Forty rollers line the housing of a robot reducer and pass the load from two lobed discs into it.

- Each lies in a half-round groove of 7.000 mm diameter and must turn freely there.
- Bearing rings close the groove at both ends, 30 mm apart.
- Each is slid in endways, between groove and disc, by hand.
- Estimated contact pressure against a disc: 1,600 MPa at rated torque, 3,500 MPa in a rare shock.
- Play counts directly as lost motion, and grooves and discs vary by a few thousandths of a millimetre from unit to unit.
- Greased, up to 60 °C.
- 480,000 a year.

Contact at 3,500 MPa is rolling bearing territory, so the pin is 100Cr6, hardened through. At nearly half a million a year it is cropped from wire and sized in a header, then centreless ground, which suits a plain cylinder without shoulders.

The middle size is 6.995 mm, which gives 0.005 mm in the groove: enough to turn and hold a film of grease. Holding groove, disc and pin all tighter would cost more than sorting, so the pins come in five grades 0.002 mm apart, and each unit gets the grade that fits.

Length is 29.8 mm, for 0.1 mm of play at each end. Chamfers of 0.5 mm lead the pin in between groove and lobe.

CAD program (build123d, mm):

```python
"""Ring pin."""

from build123d import *

EDGE = 0.5  # broken edges and small lead-ins
END_PLAY = 0.1  # at each end of the pin
PIN_D = 7
PIN_PLAY = 0.005  # under the groove's size, for the middle one of five grades
ECCENTRIC_W = 15
PIN_L = 2 * (ECCENTRIC_W - END_PLAY)
UP = (Align.CENTER, Align.CENTER, Align.MIN)

with BuildPart() as pin:
    Cylinder((PIN_D - PIN_PLAY) / 2, PIN_L, align=UP)
    chamfer(pin.edges().filter_by(GeomType.CIRCLE), EDGE)

result = pin.part
```
